Paint, gasket and rubber buffers part a transformer's tank, cover and core frame electrically, so earth leads have to join them. This part is the terminal on which such a lead is screwed down.

- It stands on flat, painted mild steel: once on the tank's side, once on top of the cover and once under it, in oil at up to 100 °C.
- The plate behind it must not be pierced, as it holds the oil.
- It takes the M8 lug of a 25 mm² lead, 1.5 mm thick, under a conical washer 18 mm across and 2 mm thick, with an M8 x 16 screw.
- The contact face must stay bare and free of rust outdoors, from -25 to 40 °C.
- On the tank's side, the top edge of the finned wall's sheet lies 27 mm below its axis and the rim 31 mm above it.
- 1,800 a year.

Paint would insulate the joint, and bare mild steel would rust under the lug. I therefore make the boss of stainless steel 304, which can be welded to the tank and left unpainted.

It is 20 mm in diameter. Inside its 0.5 mm chamfer the face is 19 mm across, so the 18 mm washer is fully supported. Round the M8 thread there are 6 mm of metal, which keep the weld away from it. On the tank's side 17 mm remain to the finned wall's edge.

The length follows from the screw. Lug and washer take 3.5 mm of its 16 mm, so 12.5 mm enter the boss. At 15 mm long, the boss holds all of that and the screw's tip stays 2.5 mm off the plate, so the screw clamps the lug before it can bottom.

The thread runs right through, which makes tapping simple; the unpierced plate closes its far end. Both ends are alike, so the boss can be welded either way round. It is faced, drilled and tapped from bar.

The part in build123d (millimetres):

```python
"""Bond boss."""

from build123d import *

BOND_BOSS_D, BOND_BOSS_L = 20, 15
EDGE = 0.5


def outline(points, plane=Plane.XY):
    """A face through (u, v) corners; a third number rounds that corner, or chamfers it if negative."""
    with BuildSketch() as sketch:
        turn = sum(a[0] * b[1] - b[0] * a[1] for a, b in zip(points, [*points[1:], points[0]]))
        Polygon(*[p[:2] for p in (points if turn > 0 else points[::-1])], align=None)
        for u, v, size in (p for p in points if len(p) == 3):
            (fillet if size > 0 else chamfer)(sketch.vertices().sort_by_distance((u, v, 0))[0], abs(size))
    return plane * sketch.sketch.face()


def half_section(points):
    """The (r, z) section of a round piece."""
    return outline(points, Plane.XZ)


def round_piece(section):
    with BuildPart() as part:
        revolve(half_section(section), Axis.Z)
    return part.part


thread = 8
diameter = BOND_BOSS_D
length = BOND_BOSS_L

result = round_piece([(thread / 2, 0, -EDGE), (diameter / 2, 0, -EDGE), (diameter / 2, length, -EDGE), (thread / 2, length, -EDGE)])
```
